- Purpose: the spring in the shin of a prosthetic leg that softens steps and lets the shin twist, then returns both.
- Datum: leg axis, z up from the ankle pivot.
- Lower metal ring: skirt 38 mm outside, 32 mm inside, ending upward at z = 51, with the outer edge of that end rounded to 1 mm. The spring may cover it down to z = 46.
- Upper metal ring: the same skirt, ending downward at z = 74, under a 43 mm flange whose lower face is at z = 79.
- A 30 mm stem runs through the middle and takes all bending.
- Motion: ±15° of twist and 3 mm of squeeze, both ended by stops elsewhere.
- Wanted: about 0.8 Nm per degree and 450 N/mm.
- Room: 60 mm across.
- Rain, −10 to 60 °C, every step of a 100 kg wearer.
- Yearly need: 800.

One spring has to work in twist and in squeeze without a gap or rattle, which suits a solid rubber body bonded to both rings. Natural rubber bears repeated strain well, but ozone in the open air cracks it while it is strained, so the mix must contain an antiozonant and wax. I choose 80 Shore A and vulcanise it round the skirts in the mould, so that no gluing is needed afterwards. The skirts must first be blasted and coated with a rubber-to-metal bonding agent, which cures along with the rubber; from bare metal it would tear loose.

The outside is part of a 51 mm sphere. That puts most rubber at mid-height, and the body runs down to a thin 0.4 mm lip on each skirt. The 32 mm bore clears the stem by 1 mm a side.

Between the skirts 23 mm of rubber is free. At 15° its outer skin moves 25.5 × 0.262 = 6.7 mm, a shear of about 0.3. A squeeze of 3 mm is 13%. The corners that lie round the skirts' ends have a 1 mm radius, because tears start at sharp ones.

Both stiffnesses are estimates and must be measured on first mouldings; the hardness can then be trimmed.

The model, in CadQuery:

```python
"""Torsion cell."""

import math
import cadquery as cq

BALL_CELL_D, CELL_BOTTOM, CELL_TOP = 51, 46, 79
CELL_BORE, SKIRT_D, SKIRT_H, SKIRT_R = 32, 38, 5, 1  # the rubber is vulcanised round a skirt of each end ring

end, bore, skirt = math.sqrt(BALL_CELL_D**2 - (CELL_TOP - CELL_BOTTOM) ** 2) / 2, CELL_BORE / 2, SKIRT_D / 2
cell = (
    cq.Workplane("XZ")
    .moveTo(bore, CELL_BOTTOM + SKIRT_H)
    .lineTo(skirt - SKIRT_R, CELL_BOTTOM + SKIRT_H)
    .tangentArcPoint((skirt, CELL_BOTTOM + SKIRT_H - SKIRT_R), relative=False)
    .lineTo(skirt, CELL_BOTTOM)
    .lineTo(end, CELL_BOTTOM)
    .threePointArc((BALL_CELL_D / 2, (CELL_BOTTOM + CELL_TOP) / 2), (end, CELL_TOP))
    .lineTo(skirt, CELL_TOP)
    .lineTo(skirt, CELL_TOP - SKIRT_H + SKIRT_R)
    .tangentArcPoint((skirt - SKIRT_R, CELL_TOP - SKIRT_H), relative=False)
    .lineTo(bore, CELL_TOP - SKIRT_H)
    .close()
    .revolve(360, (0, 0), (0, 1))
)

result = cell
```
